Training carts stand side by side in a line, and must not roll apart. Two links on each cart tie it to the next one, by hand and without tools.

- Both work surfaces are level, and have T-slots with M5 nuts that run front to rear.
- Measured from the link's pivot screw: its own cart's side is 37.5 mm away, the carts stand 6 mm apart, and the neighbour's slot lies 12.5 mm beyond that cart's side.
- The gap between carts may vary by 5 mm either way.
- The screws are M5 thumb screws, 8 mm long, with a collar of 10 mm, 7.5 mm high, and above it a head of 20 mm.
- At the front link, a block of rail terminals on the neighbour begins 9 mm beyond the middle of that slot, and 7.5 mm above the work surface.
- The rail of these terminals lies on the neighbour's work surface to the rear of the front link, and a wiring duct to the front of it. Their nearest corners are 57 and 54 mm from the link's pivot.
- Pull: up to 100 N, if one link takes all of it.
- When not in use, the link is turned along its own cart and must not stick out past the side.
- Learners handle it daily. 300 a year.

The two screws are 37.5 + 6 + 12.5 = 56 mm apart at the usual gap. A flat link with a round hole at one end and a slot at the other does the job. The slot's centres run from 50 to 62 mm, so it takes 6 mm either way where 5 are asked.

At the front link, the screw's head reaches 10 mm from its axis and the neighbour's terminals begin at 9 mm, so they overlap by 1 mm and the screw can't be put in. Straight across from the pivot, no other shape of the link cures that. A longer link, set aslant, could reach the slot past the terminals, but a pull could then drag its screw along the slot. The designer of the terminal rail is therefore asked to set that block, with its wires, 15 mm further along the rail on every cart, away from the slot. This leaves 9 + 15 - 10 = 14 mm beside the head for fingers. The next block is 23 mm away, so 8 mm stay free between the two. The link suits the new place as it is, but until the block is moved, only the rear link can tie the carts. The model below has only the link.

Its far end is 56 + 6 + 8 = 70 mm from the pivot, so beside the neighbour the front link would strike the rail or the duct as it turns. It must be turned out before the carts are pushed together, and turned back once they are apart. Lying straight across, it fits between rail and duct.

It is laser-cut from 2 mm DC01, tumbled to take off the edges, and powder-coated. At 16 mm wide, the steel beside the hole is (16 - 5.5) x 2 = 21 mm², so 100 N gives 5 MPa. The width is there for the 10 mm collar to sit on and for fingers to hold. The thin plate leaves 6 mm of the thumb screw for the nut.

Hole and slot are 5.5 mm wide, free to turn on an M5. The corners have a 5 mm radius. Turned along the cart, the link reaches only 8 mm to either side of its pivot, well inside the edge.

CAD program (OpenSCAD, mm):

```openscad
// Coupler link. It is parked along the cart. Swung out, its slot takes a thumb screw in the nearest slot of the next cart.

$fn = 96;

eps = 0.01;

CLEAR_5 = 5.5;
CART_W = 375;
GROMMET_RIM = 3;
CELL = 25;
COUPLER_X = 150;
COUPLER_W = 16;
COUPLER_T = 2;
COUPLER_SLIDE = 6;
COUPLER_REACH = CART_W / 2 + 2 * GROMMET_RIM + CELL / 2 - COUPLER_X;  // to the nearest slot of the next cart, with 6 mm between the carts

end = COUPLER_W / 2;

// A rectangle with round corners, between two values on each axis.
module rounded(x, y, r) {
    translate([x[0], y[0]])
        offset(r) offset(delta = -r)
            square([x[1] - x[0], y[1] - y[0]]);
}

module slot(length, d) {
    hull()
        for (x = [-length / 2, length / 2])
            translate([x, 0]) circle(d = d);
}

difference() {
    linear_extrude(COUPLER_T)
        rounded([-end, COUPLER_REACH + COUPLER_SLIDE + end], [-end, end], 5);

    translate([0, 0, -eps])
        cylinder(d = CLEAR_5, h = COUPLER_T + 2 * eps);

    translate([COUPLER_REACH, 0, -eps])
        linear_extrude(COUPLER_T + 2 * eps)
            slot(2 * COUPLER_SLIDE, CLEAR_5);
}
```
